A companion robot's face shows on a display that needs a clear cover, flush with the curved black face round it. The cover sits in a recess 2.4 mm deep that follows the face's curve: 96.6 × 70.6 mm with 15.3 mm corners, sides that open 3° toward the front, and behind it an opening of 92.8 × 66.8 mm, all on one centre. The display lies about 14 mm behind the cover's middle and its dark border should not show; hands push on the cover with up to 50 N and wipe it often, indoors, and 2,000 are needed a year.

A hand on this cover must neither crack it nor press it onto the display. Polycarbonate is clear and tough enough, and a smoke tint hides the display's border when the picture is dark. But it is soft, and frequent wiping would scratch it dull. So its front gets a clear hard coat, about 0.005 mm thick, which is sprayed on and cured before the cover is fitted. The back is masked and stays bare for the adhesive.

It is injection moulded, because the face curves both ways and the cover has to continue that curve. At 2.3 mm it leaves 0.1 mm in the recess for the adhesive. Taken as a flat plate on its edges, it gives about 1.2 mm under 50 N at the middle, far less than the 14 mm behind it.

The outline is 96 × 70 mm with 15 mm corners, which leaves a 0.3 mm seam and 1.6 mm of overlap on the ledge. The edges taper by 3° like the recess, so the cover drops in easily from the front. They don't centre it, because the seam stays open all round: 0.3 mm shims keep it even while the adhesive sets. It has no holes or clips that would show through.

The model, in build123d:

```python
"""Face window, drawn in its place on the robot: x points to the robot's left, y to its rear and z up from the floor.
The recess's centre is at x = 0, z = 272. The outline has its stated size at y = -75."""

import functools
import math
from bisect import bisect
from itertools import accumulate
from build123d import *

DRAFT, WALL_DRAFT, SEAT_DRAFT = 0.6, 1, 3  # degrees: ribs, bosses and bores; walls; the edges of covers and their seats
HEAD = [(195, 7, -26, -6, -16, 2, 2), (196, 22, -48, 12, -17, 2, 2.1), (209, 44, -72, 39, -18, 2.4, 2.4), (230, 61, -83, 68, -16, 3.2, 3.2),
        (260, 69, -82, 85, -12, 3.5, 4.5), (285, 69, -79, 87, -8, 3.4, 4.6), (308, 64, -76, 80, -4, 2.9, 4.3), (324, 53, -72, 63, -6, 2.5, 3.3),
        (335, 33, -71, 44, -20, 2.6, 2.4), (347, 23, -70, -18, -46, 3.6, 2), (348, 11, -63, -42, -53, 3, 2)]
FACE_BACK_Y = -42
WINDOW, WINDOW_Z, WINDOW_T = (96, 70, 15), 272, 2.3  # without the front's hard coat of 0.005


def sin(degrees):
    return math.sin(math.radians(degrees))


def cos(degrees):
    return math.cos(math.radians(degrees))


def tan(degrees):
    return math.tan(math.radians(degrees))


AXES = {"X": (Plane.YZ, Vector(1, 0, 0)), "Y": (Plane.XZ, Vector(0, 1, 0)), "Z": (Plane.XY, Vector(0, 0, 1))}


def drafted(axis, root, tip, outline, at=None, angle=DRAFT):
    """Extrusions that narrow from root to tip. They have the outline's size at the root, or at another level."""
    plane, way = AXES[axis]
    neutral = Plane(way * (root if at is None else at), z_dir=way * (tip - root))
    prisms = [Solid.extrude(Pos(way * root) * (plane * face), way * (tip - root)) for face in outline.faces()]
    return [prism.draft([side for side in prism.faces() if abs(side.normal_at().dot(way)) < 0.5], neutral, angle) for prism in prisms]


def rectangles(width, height, radius=0, spots=((0, 0),)):
    with BuildSketch() as sketch:
        with Locations(*spots):
            RectangleRounded(width, height, radius) if radius else Rectangle(width, height)
    return sketch.sketch


def evenly(items, count, step, mix):
    run = [0, *accumulate(step(a, b) for a, b in zip(items, items[1:]))]
    spots = [(bisect(run, s := run[-1] * k / (count - 1)) - 1, s) for k in range(1, count - 1)]
    return [items[0], *(mix(items[i], items[i + 1], (s - run[i]) / (run[i + 1] - run[i])) for i, s in spots), items[-1]], run[-1]


def section(z, half, front, back, widest, full_front, full_back, lean=0):
    """A level outline. Fullness 2 is an ellipse, 5 nearly square. Its back falls away from the centre plane by lean, the draft of halves that part there."""
    fine = []
    for angle in range(181):
        across, along = abs(sin(angle)), -cos(angle)
        depth, full = (widest - front, full_front) if along < 0 else (back - widest, full_back)
        reach = (across ** full + abs(along) ** full) ** (-1 / full)
        fine.append(Vector(half * reach * across, widest + depth * reach * along - tan(lean) * half * reach * across * max(along, 0) ** 8, z))
    points, run = evenly(fine, 13, lambda a, b: (b - a).length, lambda a, b, t: a + (b - a) * t)
    side = Edge.make_spline(points, [Vector(run / 12, 0, 0), Vector(-1, tan(lean), 0) * (run / 12)], parameters=list(range(13)), scale=False)
    return Wire([side, side.mirror(Plane.YZ)])


def skin(rows, depth, count, open_foot=False, lean=0):
    """The body that the control rows span, or the one that lies depth under its face."""
    mix = lambda a, b, t: tuple(u + (v - u) * t for u, v in zip(a, b))
    for _ in range(4):
        rows = [rows[0], *(mix(a, b, t) for a, b in zip(rows, rows[1:]) for t in (0.25, 0.75)), rows[-1]]
    rows, _ = evenly(rows, count, lambda a, b: math.dist(a[:4], b[:4]), mix)
    wide, front, back, low, high = max(r[1] for r in rows), min(r[2] for r in rows), max(r[3] for r in rows), rows[0][0], rows[-1][0]
    inward = lambda v, a, b, first=depth: v + first - (first + depth) * (v - a) / (b - a)
    return Solid.make_loft([section(inward(r[0], low, high, -depth if open_foot else depth), inward(r[1], -wide, wide), *(inward(y, front, back) for y in r[2:5]), *r[5:], lean) for r in rows])


@functools.cache
def head(depth=0):
    return skin(HEAD, depth, 19, lean=WALL_DRAFT)


def layer(body, outer, inner, within):
    """The part of a skin between two depths that lies within a solid."""
    with BuildPart() as patch:
        add(within)
        add(body(outer), mode=Mode.INTERSECT)
        add(body(inner), mode=Mode.SUBTRACT)
    return patch.part


def window_outline(grow=0):
    return rectangles(WINDOW[0] + 2 * grow, WINDOW[1] + 2 * grow, WINDOW[2] + grow, [(0, WINDOW_Z)])


def window_funnel(grow=0, floor=FACE_BACK_Y):
    return drafted("Y", -90, floor, window_outline(grow), at=-75, angle=SEAT_DRAFT)


with BuildPart() as window:
    add(layer(head, 0, WINDOW_T, window_funnel()))

result = window.part
```
